In a robot arm's largest joint, a ring ties the reducer's fixed gear and the output bearing's housing to the arm's casting. The datum is the casting's seat face; plus runs toward the motor.

- Casting: bore 145 mm before the seat and 118 H7 for 18 mm behind it; twelve M5 threads on a 134 mm circle, and a 3 mm dowel on that circle, midway between two threads.
- Bearing housing: its end face lies at -19.5. Its 120 mm bore holds the bearing's outer ring, which with its shim ends at -23.8 and must be clamped. It has twelve 5.5 mm holes in line with the casting's threads, and four holes for M3 x 16 screws on a 136 mm circle, through 10 mm.
- Fixed gear: 110 mm across, face at +24. Sixteen M5 x 30 screws of class 12.9 on a 100 mm circle pass through 22 mm of gear and plates.
- Turning inside: 106 mm across from -23 to -6, 103 mm from there to -1, 81 mm from 0 to the gear.
- Torque 346 N m peak.
- 600 a year.

Bearing, gear and casting must share one axis, so a single turned ring carries all three seats. It is 6061-T6, turned from thick tube.

A 119.96 mm spigot enters the bearing housing and ends 0.03 mm beyond the ring and shim, so tightening the joint nips the ring. The 144 mm body passes into the casting's mouth and stops on the seat, with a 117.88 mm pilot behind it. A 110 mm recess, 3 mm deep, centres the gear.

The bore follows what turns inside: 108 mm round the 106 mm parts, then 90 mm round the cup. The step leaves metal for sixteen M5 threads, 9.5 mm deep. At about 10 kN each and a friction of 0.15, the screws hold 16 x 10 x 0.15 x 50 mm = 1200 N m, over three times the peak.

Twelve 5.5 mm holes let the casting's screws through. Four M3 threads hold the bearing housing on while the joint is still outside the arm.

CAD program (FreeCAD, mm):

```python
"""Gear housing 32. z runs from the mouth of the arm's casting toward the motor; the casting's seat face lies at z = 41."""

import math
import FreeCAD as App
import Part
from FreeCAD import Vector

FIT = 0.04  # comes off a pilot or a bonded seat; the bore is H7
WIDE_FIT = 0.12  # the same on the large pilots
NIP = 0.03  # a clamped ring stands this far out of its seat
SHIM = 0.2  # behind each clamped bearing ring; picked to suit the ring's width, so that the nip is 0.02 to 0.04
EDGE = 0.4  # lead-in chamfer
PITCH = {2.5: 0.45, 3: 0.5, 4: 0.7, 5: 0.8, 6: 1, 8: 1.25, 10: 1.5, 12: 1.75, 16: 1.5, 23: 1}
CLEARANCE = {2.5: 2.9, 3: 3.4, 4: 4.5, 5: 5.5, 6: 6.6, 8: 9, 10: 11}
FLANGE_END = 5.5
SPLINE_SCREWS = 16
DOWEL_D, DOWEL_LENGTH = 3, 6

m, count, flange_d = 5, 12, 138
mount_pcd, pilot_d, z_seat = 134, 118, 41
sensor_d, sensor_l, hub_t = 106, 13, 10
roller = (80, 120, 16)
clamp_t, cup_room = 10, 90
spline_d, spline_w, spline_pcd, cup_depth = 110, 14, 100, 24
plate_t = 4
screws = dict(clamp=16, spline=30)

case_d = flange_d + 6
z_sensor = z_seat - sensor_l
z_shim = z_sensor - hub_t - 1
z_clamp = FLANGE_END + 1 + m
z_split = z_clamp + clamp_t
z_spline = z_seat + cup_depth


def polar(radius, angle, z=0):
    return Vector(radius * math.cos(math.radians(angle)), radius * math.sin(math.radians(angle)), z)


def tap_drill(thread, depth):
    """Diameter and depth of the hole under a blind thread."""
    return round(thread - PITCH[thread], 2), depth + 2 * PITCH[thread]


def drills(kind, d, pcd, count, start, z, way, depth):
    """What the drills and taps of this pattern take away."""
    cutters = []
    for k in range(count):
        mouth = polar(pcd / 2, start + 360 * k / count, z)
        axis = Vector(0, 0, way)
        cutter = Part.makeCylinder(d / 2, depth, mouth, axis)
        if kind == "tap":
            core, core_depth = tap_drill(d, depth)
            cutter = cutter.fuse(Part.makeCylinder(core / 2, core_depth, mouth, axis)).removeSplitter()
        if kind == "ream":
            cutter = cutter.fuse(Part.makeCylinder(d / 2 - 0.1, depth + 0.6, mouth, axis)).removeSplitter()
        cutters.append(cutter)
    return cutters


def stepped(z, outside, inside, edge=EDGE):
    """The half section of a turned piece that starts at z. Steps are (diameter, z where it ends); outer corners are chamfered."""
    def side(steps):
        starts = [z] + [end for _, end in steps]
        return [Vector(d / 2, 0, height) for (d, end), start in zip(steps, starts) for height in (start, end)]
    return chamfered(side(outside) + side(inside)[::-1], edge)


def chamfered(corners, edge=EDGE):
    points = []
    for before, corner, after in zip(corners[-1:] + corners, corners, corners[1:] + corners[:1]):
        come, go = corner - before, after - corner
        size = min(edge, 0.4 * come.Length, 0.4 * go.Length)
        come.normalize()
        go.normalize()
        if size > 0.15 and come.cross(go).y < -0.99:
            points += [corner - come * size, corner + go * size]
        else:
            points.append(corner)
    return points


def turned(section, cutters):
    """A half section revolved about z, and drilled."""
    profile = Part.Face(Part.makePolygon(section + section[:1]))
    piece = profile.revolve(Vector(0, 0, 0), Vector(0, 0, 1), 360)
    return piece.cut(cutters)


def thread_depth(length, grip, thread):
    """How deep a hole is tapped for a screw of that length through that grip."""
    return math.ceil(2 * (length - grip + 1.5 * PITCH[thread])) / 2


def gear_housing():
    """Its spigot centres the bearing housing and clamps the outer ring in it."""
    end = z_spline + 3
    roller_shoulder = sensor_d + 2  # bore of the shoulders that hold the outer ring
    section = stepped(z_shim + SHIM - NIP,
                      [(roller[1] - FIT, z_split), (case_d, z_seat), (pilot_d - WIDE_FIT, z_seat + 6), (pilot_d - 1, end)],
                      [(roller_shoulder, z_seat + 1), (cup_room, z_spline), (spline_d, end)])

    mount_holes = drills("drill", CLEARANCE[m], mount_pcd, count, 0, z_split, 1, z_seat - z_split)
    # Clocks the cartridge in its casting.
    seat_dowel = drills("ream", DOWEL_D, mount_pcd, 1, 3 * 180 / count, z_seat, -1, DOWEL_LENGTH / 2 + 0.3)
    clamp_holes = drills("tap", 3, case_d - 8, 4, 180 / count, z_split, 1,
                         thread_depth(screws["clamp"], clamp_t, 3))
    spline_holes = drills("tap", m, spline_pcd, SPLINE_SCREWS, 180 / SPLINE_SCREWS, z_spline, -1,
                          thread_depth(screws["spline"], spline_w + 2 * plate_t, m))
    return turned(section, mount_holes + seat_dowel + clamp_holes + spline_holes)


result = gear_housing()
Part.show(result)
```
